Two toothed arms of a window operator are to be driven from one hand crank, 24:1, and must not drive it back. Distances run along the crank axis from the mesh, toward the user. The arms' pivots stand 28.5 mm to either side, in a plane that the axis crosses at 40°. Their teeth, 15° apart, reach from 21 to 23.25 mm radius; the two sides are half a pitch apart. Anticlockwise, seen by the user, moves the teeth toward him. Bearings: a 6.2 mm pocket from −9.5 to −5.5 and a 10 mm bush from 27.7 to 49. The passage between is 14.8 mm wide, and 18.6 mm from 25 on. A thrust washer, 10.2 × 18 × 1.5, lies against the bush and takes 2.7 kN. The handle needs a 15-tooth spline, module 0.5, 8.7 mm across, from 63.5 to 70.5, and a 6.4 mm neck for its set screw in the 6 mm before it. Crank torque is 4.5 N·m. It runs greased, in damp air; 50,000 a year.

Holding without a brake asks for a shallow thread, so it has one start. Teeth 15° apart at 22.4 mm radius are 5.9 mm apart; seen along an axis sloping 40°, that becomes a 4.5 mm lead. The direction of turning makes it left-hand. At 14.5 mm across and 10 mm at the root, the lead angle is 6.7°. The thread alone holds above a friction of about 0.11, and bearing friction helps.

Thread, bearings and spline are one piece, which saves a coupling. It is headed from 16MnCr5, cut, case-hardened against wear and zinc plated.

The thread keeps its full diameter for only 8 mm. Beyond it an 8.6 mm waist lets the teeth swing past and gives the cutting tool its run-out. The barrel then returns to 14.5 mm as a collar, which bears on the washer with 0.2 mm of end play. The foot is 6 mm and the journal 9.8 mm, each with 0.2 mm of play. The neck sees about 87 MPa in shear at 4.5 N·m.

The spline's tip has only a 1 mm chamfer at 45° to lead the handle on, which leaves 6 mm of full teeth, from 63.5 to 69.5. A 5 mm cone down to 3.5 mm would guide the handle better, but the teeth would be full only to 65.5 and gone by 67.7.

CAD program (CadQuery, mm):

```python
"""Worm."""

from math import acos, cos, degrees, radians, sin, tan
import cadquery as cq

LEAD, FLANK, WORM_D, WORM_ROOT_D, THREAD_LAND = 4.5, 25, 14.5, 10, 0.8  # one start, left hand; stub teeth
GROOVE_TIP = LEAD - THREAD_LAND - (WORM_D - WORM_ROOT_D) * tan(radians(FLANK))
JOURNAL = 10
JOURNAL_TO = 52.5
SPLINE_D, SPLINE_AT, SPLINE_L, SPLINE_TIP_D, SPLINE_NOSE = 8.7, 63.5, 7, 6.7, 1  # the 11/32 in spline of operator handles; a short nose keeps its teeth full
SPLINE_MODULE, SPLINE_TEETH, SPLINE_PRESSURE, SPLINE_SHIFT = 0.5, 15, 20, 0.2  # tooth form
NECK_D, NECK_L, NECK_R = 6.4, 6, 1  # takes the handle's set screw
THREAD_HALF, THREAD_CHAMFER, WAIST_D, COLLAR_FROM, COLLAR_TO = 4, 1, 8.6, 17, 26
FOOT = 6.2
JOURNAL_PLAY = 0.2
CHAMFER = 0.3
POCKET_FLOOR = -9.5
SHAFT_TIP = SPLINE_AT + SPLINE_L


def slope(angle):
    return tan(radians(angle))


def polar(radius, angle):
    return radius * cos(radians(angle)), radius * sin(radians(angle))


def revolved(*points):
    """A solid of revolution about z, from its (radius, z) outline."""
    return cq.Workplane("XZ").polyline(points).close().revolve(360, (0, 0, 0), (0, 1, 0))


FOOT_D, JOURNAL_D, FOOT_TO = FOOT - JOURNAL_PLAY, JOURNAL - JOURNAL_PLAY, -THREAD_HALF - THREAD_CHAMFER
WAIST_FROM = THREAD_HALF + (WORM_D - WAIST_D) / 2  # the thread's end falls at 45 degrees
WORM_BARREL = [(0, POCKET_FLOOR), (FOOT_D / 2 - CHAMFER, POCKET_FLOOR), (FOOT_D / 2, POCKET_FLOOR + CHAMFER), (FOOT_D / 2, FOOT_TO),
               (WORM_D / 2 - THREAD_CHAMFER, FOOT_TO), (WORM_D / 2, -THREAD_HALF), (WORM_D / 2, COLLAR_TO)]
WORM_STEM = [(JOURNAL_D / 2, COLLAR_TO), (JOURNAL_D / 2, JOURNAL_TO - (JOURNAL_D - SPLINE_D) / 2), (SPLINE_D / 2, JOURNAL_TO),
             (SPLINE_D / 2, SHAFT_TIP - SPLINE_NOSE), (SPLINE_TIP_D / 2, SHAFT_TIP), (0, SHAFT_TIP)]


def spline_gap():
    """An involute gap that lies on +x."""
    pitch_r = SPLINE_MODULE * SPLINE_TEETH / 2
    base_r, root_r = pitch_r * cos(radians(SPLINE_PRESSURE)), pitch_r + (SPLINE_SHIFT - 1.25) * SPLINE_MODULE
    roll = lambda r: degrees(tan(acos(base_r / r)) - acos(base_r / r))
    half = lambda r: 90 / SPLINE_TEETH - degrees(SPLINE_SHIFT * SPLINE_MODULE * slope(SPLINE_PRESSURE) / pitch_r) + roll(r) - roll(pitch_r)
    radii = [base_r + (SPLINE_D / 2 + 0.1 - base_r) * k / 5 for k in range(6)]
    flank = [polar(r, half(r)) for r in radii]
    root = polar(root_r, 0.6 * half(base_r))
    far_flank = [(x, -y) for x, y in reversed(flank)]
    return (
        cq.Workplane("XY", origin=(0, 0, SHAFT_TIP))
        .moveTo(*root)
        .lineTo(*flank[0])
        .spline(flank[1:], includeCurrent=True)
        .lineTo(radii[-1], 0)
        .lineTo(*far_flank[0])
        .spline(far_flank[1:], includeCurrent=True)
        .lineTo(root[0], -root[1])
        .close()
        .extrude(-SPLINE_L - NECK_R)
    )


root, outside, neck_from = WORM_ROOT_D / 2, WORM_D / 2 + CHAMFER, SPLINE_AT - NECK_L
mouth = GROOVE_TIP / 2 + (outside - root) * slope(FLANK)
helix = cq.Wire.makeHelix(LEAD, LEAD, root, lefthand=True)
groove = (
    cq.Workplane("XZ")
    .polyline([(root, -GROOVE_TIP / 2), (outside, -mouth), (outside, mouth), (root, GROOVE_TIP / 2)])
    .close()
    .sweep(helix, isFrenet=True)
)

worm = (
    revolved(*WORM_BARREL, *WORM_STEM)
    .cut(revolved((outside, THREAD_HALF - CHAMFER), (WAIST_D / 2, WAIST_FROM), (WAIST_D / 2, COLLAR_FROM), (outside, COLLAR_FROM)))
    .cut(revolved((outside, neck_from), (NECK_D / 2, neck_from), (NECK_D / 2, SPLINE_AT), (outside, SPLINE_AT)))
)
worm = (
    worm.edges("%CIRCLE")
    .filter(lambda e: round(2 * e.radius(), 2) in (NECK_D, WAIST_D))
    .fillet(NECK_R)
)
for turn in range(-2, 2):
    worm = worm.cut(groove.translate((0, 0, turn * LEAD)))

gap = spline_gap()
for tooth in range(SPLINE_TEETH):
    worm = worm.cut(gap.rotate((0, 0, 0), (0, 0, 1), (tooth + 0.5) * 360 / SPLINE_TEETH))

result = worm
```
